- Job: carry the idler of a small timing belt, move outward to tension it, and then be locked. It lies on a flat steel plate.
- Datum: the idler's axis at the plate's surface; x outward along the belt.
- Idler: 18 across its flanges, race 9.5 high, on a 6 mm spacer. The belt's middle must lie 12.75 above the plate. An M3 screw holds it from above, and the plate is slotted underneath for a nut.
- Travel: 2.5 each way.
- Locking: two M3 screws from above into nuts in the plate, at (-42, 15) and (-2, 15).
- Tension: a spring-loaded M4 screw pulls outward with 50 N, in line with the belt and at its height. Its tip is at x 10, and it comes out of a block whose face is at x 16.
- The slide must not tip or turn as it tightens.
- Quantity: 300 a year.

Belt and spring pull along one line, 12.75 mm above the plate, so the slide sees no tipping moment if its tab takes the screw exactly there. That makes it a bent sheet: 2 mm steel, which also sets the idler at the right height (2 + 6 + 4.75 mm). It is laser-cut, and the M4 thread is tapped in the tab after bending. Then it is zinc plated.

The tab is 14 mm wide, with its outer face at x 12.5. At full travel it stays 1 mm short of the block. The 50 N bends it at its foot with about 50 x 11.75 = 590 N mm, or 63 MPa, which mild steel takes easily.

Two slots, 3.4 mm wide with 5 mm of travel, fit the locking screws. Being 40 mm apart, they keep the slide straight while it moves. A pressed-in M3 nut takes the idler's screw, so one key is enough.

CAD program (build123d, mm):

```python
"""Idler slide."""

from build123d import *

M3_CLEAR = 3.4
CLINCH_HOLE = 4.2  # self-clinching M3 nuts and standoffs
IDLER_L = 9.5
PLATE_T = 2
SHELF_Z = 104
X_BELT_Y = 294
X_MOTOR_X, X_SPAN = -126, 260
X_IDLER_X = X_MOTOR_X + X_SPAN
POST = (8, 3.2, 6)
X_BELT_Z = SHELF_Z + PLATE_T + POST[2] + IDLER_L / 2
LOCK_X, LOCK_Y, LOCK_EDGE, SLIDE_FRONT, SLIDE_TRAVEL = (92, 132), X_BELT_Y + 15, 7.5, 8, 5
TAB_X, TAB_W, TAB_H = 146.5, 14, 19.5
CUT = Mode.SUBTRACT


def folded(line, t, r):
    """Section of a bent sheet: line is one of its faces, the metal lies to the right of it, r is the inside radius."""
    points = [Vector(p) for p in line]
    ways = [(b - a).normalized() for a, b in zip(points, points[1:])]
    rights = [Vector(w.Y, -w.X) for w in ways]
    other = [p + (a + b) * (t / (1 + a.dot(b))) for p, a, b in zip(points, rights[:1] + rights, rights + rights[-1:])]
    with BuildSketch() as section:
        Polygon(*other, *points[::-1], align=None)
        for p, q, a, b in zip(points[1:], other[1:], ways, ways[1:]):
            inner, outer = (p, q) if a.cross(b).Z > 0 else (q, p)
            fillet(section.vertices().sort_by_distance(inner)[0], r)
            fillet(section.vertices().sort_by_distance(outer)[0], r + t)
    return section.sketch


def span(a, b):
    """A rectangle from corner a to corner b."""
    with BuildSketch() as s:
        with Locations(((a[0] + b[0]) / 2, (a[1] + b[1]) / 2)):
            Rectangle(abs(b[0] - a[0]), abs(b[1] - a[1]))
    return s.sketch


def circles(d, places):
    with BuildSketch() as s:
        with Locations(*places):
            Circle(d / 2)
    return s.sketch


def across(y):
    """The upright plane at y, with x and z as its coordinates; its normal points to the front."""
    return Plane.XZ.offset(-y)


LOCKS = [(x, LOCK_Y) for x in LOCK_X]

t, tab = PLATE_T, TAB_X - X_IDLER_X
locks = [(x - X_IDLER_X, y - X_BELT_Y) for x, y in LOCKS]
with BuildPart() as p:
    with BuildSketch():
        add(span((locks[0][0] - LOCK_EDGE, -SLIDE_FRONT), (tab - 2 * t - 1, locks[0][1] + LOCK_EDGE)))
    extrude(amount=t)
    with BuildSketch(across(0)):  # tab that the spring's screw pulls, at the belt's height
        add(folded([(tab, TAB_H), (tab, 0), (tab - 2 * t - 2, 0)], t, t))
    extrude(amount=TAB_W / 2, both=True)
    with BuildSketch():
        add(circles(CLINCH_HOLE, [(0, 0)]))
        with Locations(*locks):
            SlotCenterToCenter(SLIDE_TRAVEL, M3_CLEAR)
    extrude(amount=t, mode=CUT)
    with BuildSketch(Plane.YZ.offset(tab)):  # M4
        add(circles(4, [(0, X_BELT_Z - SHELF_Z)]))
    extrude(amount=-t, mode=CUT)

result = p.part
```
